The carriage runs across a small router's gantry and carries the vertical slide. Datum: the X screw's axis.

- Two 10 mm rods, 32 mm above and below; four ball bushings, 19 x 29 mm.
- 300 mm of travel between legs 360 mm apart.
- Beams 15 mm behind.
- A brass nut (10.2 mm body, 22 mm flange), a sprung second nut with 20 mm ears, and a 13 mm spring between them. Thrust 118 N.
- At the right stop a 14 mm coupling enters 18.5 mm.
- Vertical slide: 35 mm high, 45 mm of travel, on two 8 mm rods 36 mm apart, 31 mm ahead. Its screw runs midway between them.
- Above it, a 42.3 mm square motor on four hexagon standoffs, 5.5 mm across flats, on a 31 mm square. Its 14 mm coupling passes down through.
- The slide carries a round spindle motor, 44.5 mm across and 75 mm ahead, which rises past the carriage's top arm. The leads of both motors are tied to that arm.
- A 20 N cut, 100 mm below and 75 mm ahead, puts about 43 N on a bushing.
- 10,000 a year.

Four bushings, two rods, a motor and a nut pair must line up without fitting work, so one piece holds them all. It is moulded in PA6-GF30, and the bushing and rod seats are bored afterwards, because draft and shrinkage would spoil them.

- **Width:** 360 - 300 = 60 mm. Two bushings end to end fill 58 mm of it, pressed into 18.94 mm seats against a shoulder.
- **Shape:** a C with arms 8 mm deep and 80 mm apart, the slide's 35 + 45 mm. The top arm reaches 54 mm forward to carry the whole motor; the bottom one stops at 43.5 mm.
- **Vertical rods:** 7.94 mm seats grip them. They stand on a 2 mm floor with a hole for driving them out.
- **Motor:** four 6.5 mm recesses, 1.5 mm deep, centre it by its standoffs.
- **Back:** a cored pocket holds the nuts and admits the coupling. It ends 12.5 mm behind the screw, 2.5 mm clear of the beams.

The part in CadQuery (millimetres):

```python
"""Carriage."""

import math
import cadquery as cq

X_ROD_OFFSET = 32
M3_CLEAR = 3.4
LEAD_IN = 0.5
MOTOR_HOLES = 31
ROD = 10
Z_ROD = 8
LM10 = (ROD, 19, 29)
SEAT_LIP = 1.2  # the inner bushing on each rod is pressed home against a shoulder this wide, the outer one against the inner
PRESS = 0.06
Z_ROD_SEAT = 5 / 16 * 25.4  # a stock reamer, 0.06 under the rod
Z_ROD_FLOOR, KNOCK_OUT = 2, 5.5  # the Z rods stop on a floor in the bottom arm, which has a hole for a drift
NUT_BODY = 10.2
NUT_LENGTH = 10
NUT_HOLES = 16
NUT_PILOT = 2.5
NUT_PILOT_DEPTH = 8
EAR_SPAN = 20
EAR_PLAY = 0.3
SPRING_ROOM = 14
DRAFT, CORE_DRAFT, DEEP_DRAFT, WALL = 0.5, 0.6, 1, 3
CARRIAGE_WIDTH, CARRIAGE_HEIGHT, CARRIAGE_BACK, BACK_ROUND, ARM = 60, 96, 12.5, 17, 8
Z_AXIS_OFFSET, Z_ROD_X = 31, 18
TOP_ARM_REACH, BOTTOM_ARM_REACH, ARM_CORNER = 54, 43.5, 6
ARM_NOTCH = (28, 2)  # lets the spindle motor past the top arm
ARM_PLATE, TRAY_FLOOR, CORNER_CORE_WAY = 5, 3.5, ((-8, 43), (-4.3, 44.3))  # the arms are cored out on their undersides
HUB_FACE, CARRIAGE_WEB, CORNER_CORE = 5, 3, 3
COUPLING_HOLE, SCREW_HOLE, DRIVER_HOLE = 18, 9, 6
TIE_BRIDGE_AT, TIE_SLOT = (22.3, 8), (1.4, 3)  # from the Z screw: a cable tie passes through two slots in the top arm
SPACER_SEAT = 6.5
SPACER_SINK = 1.5
HEAD_HOLE = 6.2
TIE_EYE = (3.6, 5.4)
SLOPE = math.tan(math.radians(DRAFT))
MOTOR_CORNERS = [(a * MOTOR_HOLES / 2, b * MOTOR_HOLES / 2) for a in (-1, 1) for b in (-1, 1)]


def drafted(plane, profile, depth, taper):
    """Solids from the outlines of a profile, set on the plane and narrowing by the taper, with sharp corners kept sharp."""
    solids = []
    for foot in profile.wires().vals():
        end = foot.offset2D(-depth * math.tan(math.radians(taper)), "intersection")[0].moved(cq.Location((0, 0, depth)))
        solids.append(cq.Solid.makeLoft([foot, end], True).moved(cq.Location(plane)))
    return cq.Workplane().newObject(solids)


def cones(plane, points, foot, tip, height):
    """Cones standing on the plane, by their radii."""
    cone = cq.Solid.makeCone(foot, tip, height)
    return cq.Workplane(plane).pushPoints(points).eachpoint(lambda spot: cone.moved(spot), True)


def pegs(plane, points, radius, height):
    """Cylinders standing on the plane."""
    return cq.Workplane(plane).pushPoints(points).circle(radius).extrude(height)


def stepped_seat(plane, diameter, depth, length):
    """A bushing's seat, along the plane's Y: a lead-in, a shoulder at depth, and a narrower bore on to length."""
    r = diameter / 2
    points = [(0, 0), (r + LEAD_IN, 0), (r, LEAD_IN), (r, depth), (r - SEAT_LIP, depth), (r - SEAT_LIP + 2 * SLOPE * (length - depth), length), (0, length)]
    return cq.Workplane(plane).polyline(points).close().revolve(360, (0, 0, 0), (0, 1, 0))


def flats(span, width):
    """A round flange cut to two flats, long along X."""
    r, y = span / 2, width / 2
    x = math.sqrt(r**2 - y**2)
    return (
        cq.Workplane()
        .moveTo(-x, -y)
        .lineTo(x, -y)
        .threePointArc((r, 0), (x, y))
        .lineTo(-x, y)
        .threePointArc((-r, 0), (-x, -y))
        .close()
    )


def arm_pins(side):
    """What a side core leaves out of the carriage's top (1) or bottom (-1) arm."""
    top, reach, inside = CARRIAGE_HEIGHT / 2, ARM + 1, CARRIAGE_WIDTH / 2 - WALL
    outside = cq.Plane((0, -Z_AXIS_OFFSET, side * (top + 1)), (1, 0, 0), (0, 0, -side))
    rods = [(-Z_ROD_X, 0), (Z_ROD_X, 0)]
    bore = (COUPLING_HOLE if side > 0 else SCREW_HOLE) / 2
    pins = cones(outside, [(0, 0)], bore + 2 * reach * SLOPE, bore, reach)
    if side > 0:
        pins = (
            pins
            .union(pegs(outside, rods, Z_ROD_SEAT / 2, reach))
            .union(cones(outside, rods, Z_ROD / 2 + LEAD_IN + 1, Z_ROD / 2 - LEAD_IN, 1 + 2 * LEAD_IN))
            .union(pegs(outside, MOTOR_CORNERS, M3_CLEAR / 2, reach))
            .union(pegs(outside, MOTOR_CORNERS, SPACER_SEAT / 2, 1 + SPACER_SINK))
            .union(cones(outside, MOTOR_CORNERS, SPACER_SEAT / 2 + 1 + 1.2 * LEAD_IN, SPACER_SEAT / 2 - 0.8 * LEAD_IN, 1 + 2 * LEAD_IN))
        )
        notch = cq.Sketch().rect(ARM_NOTCH[0], 2 * ARM_NOTCH[1]).vertices().fillet(1).reset()
        pins = pins.union(drafted(cq.Plane((0, -TOP_ARM_REACH, top + 1), (1, 0, 0), (0, 0, -1)), notch, reach, DRAFT))
        tie_slots = (
            cq.Workplane()
            .pushPoints([(TIE_BRIDGE_AT[0] + s * (TIE_EYE[1] + TIE_SLOT[0]) / 2, -TIE_BRIDGE_AT[1]) for s in (-1, 1)])
            .rect(TIE_SLOT[0] + reach * SLOPE, TIE_SLOT[1] + reach * SLOPE)
        )
        pins = pins.union(drafted(outside, tie_slots, reach, DRAFT))
    else:
        rod_floor = cq.Plane((0, -Z_AXIS_OFFSET, Z_ROD_FLOOR - top), (1, 0, 0), (0, 0, 1))
        pins = (
            pins
            .union(cones(outside, rods, KNOCK_OUT / 2 + reach * SLOPE, KNOCK_OUT / 2, reach))
            .union(pegs(rod_floor, rods, Z_ROD_SEAT / 2, ARM - Z_ROD_FLOOR))
            .union(pegs(outside, [c for c in MOTOR_CORNERS if c[1] > 0], DRIVER_HOLE / 2, reach))
        )
        # takes the heads of the Z nut's screws at the bottom stop
        heads = cq.Workplane().slot2D(NUT_HOLES + HEAD_HOLE, HEAD_HOLE, 90)
        pins = pins.union(drafted(outside, heads, reach, DRAFT))
        front, corner = Z_AXIS_OFFSET - BOTTOM_ARM_REACH + WALL, ARM_CORNER - 2
        right = [(inside - corner, front), (inside, front + corner), (inside, Z_AXIS_OFFSET - CARRIAGE_BACK - 0.5)]
        tray = (
            cq.Sketch()
            .polygon(right + [(-x, y) for x, y in right[::-1]] + right[:1])
            .vertices()
            .fillet(0.4)
            .reset()
        )
        bosses = (
            cq.Sketch()
            .push([cq.Location((x, y, 0), (0, 0, 1), -90) for x, y in rods])  # each circle starts inside its rib
            .circle(Z_ROD / 2 + 1.8)
            .reset()
            .push([(x, -Z_ROD / 2) for x, _ in rods])
            .rect(WALL, Z_ROD)
            .reset()
            .clean()
            .vertices()
            .fillet(0.4)
            .reset()
        )
        tray_plane = cq.Plane((0, -Z_AXIS_OFFSET, ARM - TRAY_FLOOR - top), (-1, 0, 0), (0, 0, -1))
        tray_depth = reach - TRAY_FLOOR
        pins = pins.union(drafted(tray_plane, tray, tray_depth, -DRAFT).cut(drafted(tray_plane, bosses, tray_depth, DRAFT)))
    return pins


def arm_recess():
    """What a core from the front leaves out under the top arm, between its two skirts."""
    height = ARM - ARM_PLATE + 1
    front = cq.Plane((0, -TOP_ARM_REACH - 1, CARRIAGE_HEIGHT / 2 - ARM_PLATE), (1, 0, 0), (0, 1, 0))
    mouth = cq.Workplane().center(0, height / 2).rect(CARRIAGE_WIDTH - 2 * WALL, height)
    return drafted(front, mouth, TOP_ARM_REACH - CARRIAGE_BACK + 2, DRAFT)


def carriage_body():
    """A C about the X screw. Its back holds the sprung nut pair, and two bushings a rod, pressed in from the right."""
    half, top, back = CARRIAGE_WIDTH / 2, CARRIAGE_HEIGHT / 2, CARRIAGE_BACK
    middle = cq.Plane((0, 0, 0), (0, 1, 0), (1, 0, 0))
    left = cq.Plane((-half, 0, 0), (0, 1, 0), (1, 0, 0))
    right = cq.Plane((half, 0, 0), (0, 1, 0), (-1, 0, 0))
    bushings = [(0, s * X_ROD_OFFSET) for s in (-1, 1)]
    outline = [(back, -top), (back, top), (-TOP_ARM_REACH, top), (-TOP_ARM_REACH, top - ARM), (-back, top - ARM),
               (-back, ARM - top), (-BOTTOM_ARM_REACH, ARM - top), (-BOTTOM_ARM_REACH, -top)]
    profile = cq.Sketch().polygon(outline + outline[:1]).vertices(">X").fillet(BACK_ROUND).reset()
    carriage = drafted(middle, profile, half, DEEP_DRAFT)
    for reach, z in ((TOP_ARM_REACH, top), (BOTTOM_ARM_REACH, -top)):
        carriage = carriage.cut(cq.Workplane("XY", origin=(half, -reach, z)).polygon(4, 2 * ARM_CORNER).extrude(1.5 * ARM, both=True))

    (y0, z0), (y1, z1) = CORNER_CORE_WAY
    way, lean, width = math.hypot(y1 - y0, z1 - z0), math.degrees(math.atan2(z1 - z0, y1 - y0)), CORNER_CORE + 0.4
    for s in (-1, 1):
        corner_core = cq.Workplane().center((y0 + y1) / 2, s * (z0 + z1) / 2).slot2D(way + width, width, s * lean)
        carriage = carriage.cut(drafted(right, corner_core, half, CORE_DRAFT))
    carriage = carriage.mirror("YZ", union=True)

    pocket = (
        cq.Sketch()
        .rect(2 * (back - WALL), 2 * X_ROD_OFFSET - back)
        .push(bushings)
        .circle(back, mode="s")
        .reset()
        .vertices()
        .fillet(1)
        .reset()
    )
    carriage = carriage.cut(drafted(right, pocket, half, DEEP_DRAFT))
    pockets = (
        cq.Sketch()
        .rect(2 * (back - WALL), 2 * X_ROD_OFFSET - back)
        .push(bushings)
        .circle(back, mode="s")
        .reset()
        .circle(SPRING_ROOM / 2 + 2, mode="s")
        .rect(2 * back, NUT_BODY + 5, mode="s")
        .reset()
        .vertices()
        .fillet(1)
        .reset()
    )
    carriage = carriage.cut(drafted(left, pockets, half - CARRIAGE_WEB, DEEP_DRAFT))

    hub = NUT_BODY / 2 + 2.2
    carriage = (
        carriage
        .union(cones(middle, [(0, 0)], hub, hub - HUB_FACE * SLOPE, HUB_FACE))
        .union(drafted(middle, cq.Workplane().slot2D(NUT_HOLES + 6.5, 6.5, 90), HUB_FACE, DRAFT))
    )
    depth = half + HUB_FACE - NUT_LENGTH
    carriage = (
        carriage
        .cut(cones(left, [(0, 0)], SPRING_ROOM / 2, SPRING_ROOM / 2 - depth * SLOPE, depth))
        .cut(drafted(left, flats(EAR_SPAN + 2 * EAR_PLAY, NUT_BODY + 2 * EAR_PLAY), depth, DRAFT))
    )
    for s in (-1, 1):
        nut_side = cq.Plane((0, 0, 0), (0, 1, 0), (s, 0, 0))
        carriage = carriage.cut(cones(nut_side, [(0, 0)], NUT_BODY / 2 + 0.1, NUT_BODY / 2 + 0.1 + 2 * HUB_FACE * SLOPE, HUB_FACE))
    hub_face = cq.Plane((HUB_FACE, 0, 0), (0, 1, 0), (1, 0, 0))
    carriage = carriage.cut(pegs(hub_face, [(0, -NUT_HOLES / 2), (0, NUT_HOLES / 2)], NUT_PILOT / 2, -NUT_PILOT_DEPTH))
    for _, z in bushings:
        seat = cq.Plane((half, 0, z), (0, 1, 0), (0, 0, 1))
        carriage = carriage.cut(stepped_seat(seat, LM10[1] - PRESS, 2 * LM10[2], CARRIAGE_WIDTH))
    return carriage


carriage = carriage_body()
for core in (arm_recess(), arm_pins(1), arm_pins(-1)):
    carriage = carriage.cut(core)

result = carriage
```
